At the back of a robot arm's base, a 4 mm steel plate carries the cable connector and closes a window in the casting. Design the seal between plate and casting.

All positions are from the window's middle:
- plate 136 mm wide and 146 mm high, with corners of 35 mm radius;
- window 104 by 112 mm, with corners of 22 mm radius, in a milled face;
- six M4 screws, at (±61, ±32) and (0, ±65), in holes that are tapped through the casting's wall into the base;
- workshop dust, splashes and traces of oil;
- the plate comes off when the encoder battery is changed, and the seal is used again;
- quantity: 100 a year.

Both faces are stiff and flat, and neighbouring screws are at most 70 mm apart. They can press solid rubber evenly, so I don't need a soft foam. NBR stands the oil.

The sheet is 1 mm thick, and the screws squeeze it to about 0.8. The seal is cut flat in one piece. Outside it follows the plate and inside the window, which leaves a band at least 16 mm wide at the sides and 17 mm at top and bottom.

The screws pass through 4.5 mm holes inside that band. The narrowest strip, between a side hole and the outer edge, is 4.75 mm. Toward the window at least 6.75 mm remain, which keeps what comes in past a screw's head from creeping between the faces to the window. The rubber can't stop it from following the thread through the casting into the base. So the screws get threadlocker, which seals the threads, and get it afresh each time the plate has been off.

CAD program (FreeCAD, mm):

```python
"""Rear gasket."""

import FreeCAD as App
import Part
from FreeCAD import Vector

CLEAR = {3: 3.4, 4: 4.5, 5: 5.5, 6: 6.6, 8: 9.0, 10: 11.0, 12: 13.5}  # ISO 273 medium
GASKET = 1.0
BOX_WINDOW = (52, 56, 22)
REAR_PLATE = (136, 146, 35)
REAR_SCREWS = [(x * 61, z) for x in (-1, 1) for z in (-32, 32)] + [(0, 65), (0, -65)]


def rounded_plate(width, height, radius):
    plate = Part.makeBox(width, height, GASKET, Vector(-width / 2, -height / 2, 0))
    corners = [e for e in plate.Edges if e.BoundBox.ZLength > GASKET / 2]
    return plate.makeFillet(radius, corners)


gasket = rounded_plate(*REAR_PLATE)
window = rounded_plate(2 * BOX_WINDOW[0], 2 * BOX_WINDOW[1], BOX_WINDOW[2])
holes = [Part.makeCylinder(CLEAR[4] / 2, GASKET, Vector(x, y, 0)) for x, y in REAR_SCREWS]
gasket = gasket.cut([window] + holes)

result = gasket
Part.show(result)
```
